This piece joins a drone's carbon arm tube to its folding hinge. Datum: on the tube's axis, above the hinge pin; x outward, z up, in mm.

- Tube: 50 outside, 44 inside, from x 25 outward.
- Hinge: a 10 mm pin along y at x 0, z -25, in two flanged bushes (12 outside, flange 18 x 1), within a fork 52.2 wide.
- Open, it stops on the fork's floor at x -12, above the pin. Folded by 70°, it stops on an upright face at x -6, below z -38.5.
- Latch: a 9.94 mm keeper pin along y at x 35, z 36, free to move 0.5 in and 1 out. A spring stack 10 across pulls it outward from a seat at x 46, by an M5 screw. The lever's cheeks are 14.4 apart and reach down to z 28, and its web lies at z 44.5; a 6 mm lock pin crosses at x 83, z 36. The lever turns on a lug of the fork, 14 wide, which stands over the hinge out to x 18 and down to z 29.
- Leads pass from hinge to tube.
- Lift: 550 N at x 692. Wet; 1,200 a year.

The lift's 380 N m must pass from a round tube into a flat stop face and a pin. One piece of milled 7075-T6 does it without a joint between.

The tube sits 72 mm deep in a 50.1 mm bore, bonded, with an M5 cross bolt as a second hold. The barrel is 57 mm across, with flats 55 mm apart on which the bolt's head and nut bear.

Toward the hinge it becomes a tongue 50 mm wide, which with the bushes' flanges leaves 0.2 mm in the fork. A 36 mm bore through it lets the leads by. A heel under the pin is cut at 70°, so that it lies flat on the folded stop.

On top, a rib 14 mm wide fits between the lever's cheeks. Its slot guides the keeper and limits its travel, and a 10.2 mm bore from the outer end holds the springs. All cross holes are finished in one set-up, so hinge, keeper and lock pin stay parallel.

CAD program (build123d, mm):

```python
"""Arm socket."""

import math
from build123d import *

CLEAR = {3: 3.4, 4: 4.5, 5: 5.5, 6: 6.6, 8: 9}
LEAD_IN = 0.5
TUBE_BORE = 50.1
ROOT_TOP = 27.5
PIN_Z = -25
STOP_X = -12
FOLD_LEDGE_X = -6
FOLD_RANGE = 70
HEEL_L = 18
TONGUE_W, TONGUE_END, KNUCKLE_R = 50, 22, 11
SOCKET_D, SOCKET_FLATS, SOCKET_END, TUBE_START, CROSS_BOLT_X = 57, 55, 97, 25, 54
TONGUE_BORE, TONGUE_BORE_Z, TONGUE_MOUTH = 36, 2, 2
BUSH_OD = 12
LATCH_Z = 36
LUG_W = 14
LUG_R = 7
SAFETY_X = 83
KEEPER_X = 35
KEEPER_D = 10
KEEPER_SLOT = 10.1
KEEPER_IN = 0.5
KEEPER_OUT = 1
STACK_X = 46
STACK_SEAT_D = 10.2
PIN_PLAY = 0.06
KEEPER_R = (KEEPER_D - PIN_PLAY) / 2
SAFETY_HOLE = 6.1


def tangent(point, centre, radius, side):
    """Where a line from the point touches the circle; side 1 lies anticlockwise of the point."""
    way = Vector(point) - Vector(centre)
    return tuple(Vector(centre) + way.normalized().rotate(Axis.Z, side * math.degrees(math.acos(radius / way.length))) * radius)[:2]


def turned(profile):
    """A solid of revolution about Z from (radius, z) points."""
    with BuildPart() as part:
        with BuildSketch(Plane.XZ):
            Polygon(*profile, align=None)
        revolve(axis=Axis.Z)
    return part.part


def bored(d, depth, lead=0.0, point=False):
    """The room of a hole that goes down from z = 0, with a lead-in chamfer or a drill's point."""
    r = d / 2
    mouth = [(0, 0), (r + lead, 0), (r, -lead)] if lead else [(0, 0), (r, 0)]
    return turned([*mouth, (r, -depth), (0, -depth - (r * math.tan(math.radians(20)) if point else 0))])


X_OUT = Rot(0, 90, 0)
X_IN = Rot(0, -90, 0)
Y_IN = Rot(90, 0, 0)

r, rib_top = SOCKET_D / 2, LATCH_Z + LUG_R
with BuildPart() as part:
    with BuildSketch(Plane.YZ.offset(TONGUE_END)):  # the barrel, with shoulders up to the latch's rib
        Circle(r)
        Polygon((0, 0), tangent((LUG_W / 2, rib_top), (0, 0), r, -1), (LUG_W / 2, rib_top), (-LUG_W / 2, rib_top), tangent((-LUG_W / 2, rib_top), (0, 0), r, 1), align=None)
        with Locations((0, ROOT_TOP)):
            Rectangle(SOCKET_FLATS, 100, align=(Align.CENTER, Align.MAX), mode=Mode.INTERSECT)
    extrude(amount=SOCKET_END - TONGUE_END)
    with BuildSketch(Plane.XZ) as tongue:
        heel = [tuple(Vector(FOLD_LEDGE_X, -z).rotate(Axis.Z, FOLD_RANGE) + Vector(0, PIN_Z))[:2] for z in (0, HEEL_L)]  # folded, it lies on the fork's upright face
        instep = (heel[1][0] - (heel[1][1] + r) / math.tan(math.radians(FOLD_RANGE)), -r)
        Polygon((STOP_X, ROOT_TOP), (STOP_X, -10), (-KNUCKLE_R, -14), (-KNUCKLE_R, PIN_Z), *heel, instep, (TONGUE_END, -r), (TONGUE_END, ROOT_TOP), align=None)
        with Locations((0, PIN_Z)):
            Circle(KNUCKLE_R)
        fillet([tongue.vertices().sort_by_distance((*p, 0))[0] for p in (instep, (KNUCKLE_R / 2, PIN_Z - KNUCKLE_R))], 5.2)
    extrude(amount=TONGUE_W / 2, both=True)
    with BuildSketch(Plane.XZ) as rib:
        foot, toe = (TONGUE_END, ROOT_TOP), TONGUE_END - 6
        Polygon((toe, 0), (SOCKET_END, 0), (SOCKET_END, rib_top), (TONGUE_END, rib_top), foot, (toe, ROOT_TOP), align=None)
        fillet(rib.vertices().sort_by_distance((*foot, 0))[0], 5.2)
        fillet(rib.vertices().group_by(Axis.Y)[-1], 1.5)
    extrude(amount=LUG_W / 2, both=True)
    with Locations(Pos(SOCKET_END, 0, 0) * X_OUT):
        add(bored(TUBE_BORE, SOCKET_END - TUBE_START, LEAD_IN), mode=Mode.SUBTRACT)
    with Locations(Pos(STOP_X, 0, TONGUE_BORE_Z) * X_IN):
        add(bored(TONGUE_BORE, TUBE_START - STOP_X + 1, TONGUE_MOUTH), mode=Mode.SUBTRACT)
    with BuildSketch(Plane.XZ):
        for x, z, d in ((0, PIN_Z, BUSH_OD), (SAFETY_X, LATCH_Z, SAFETY_HOLE), (CROSS_BOLT_X, 0, CLEAR[5])):
            with Locations((x, z)):
                Circle(d / 2)
        with Locations((KEEPER_X + (KEEPER_OUT - KEEPER_IN) / 2, LATCH_Z)):
            SlotOverall(2 * KEEPER_R + KEEPER_IN + KEEPER_OUT, KEEPER_SLOT)
    extrude(amount=r, both=True, mode=Mode.SUBTRACT)
    with Locations(Pos(SOCKET_END, 0, LATCH_Z) * X_OUT):  # for the keeper's spring and screw
        CounterBoreHole(CLEAR[5] / 2, STACK_SEAT_D / 2, SOCKET_END - STACK_X, SOCKET_END - TONGUE_END)
    chamfer([e for e in part.edges().filter_by(GeomType.CIRCLE) if abs(e.radius - BUSH_OD / 2) < 1e-3], LEAD_IN)
    with Locations(Pos(SAFETY_X, -LUG_W / 2, LATCH_Z) * Y_IN):
        add(bored(SAFETY_HOLE, 1, LEAD_IN), mode=Mode.SUBTRACT)

result = part.part
```
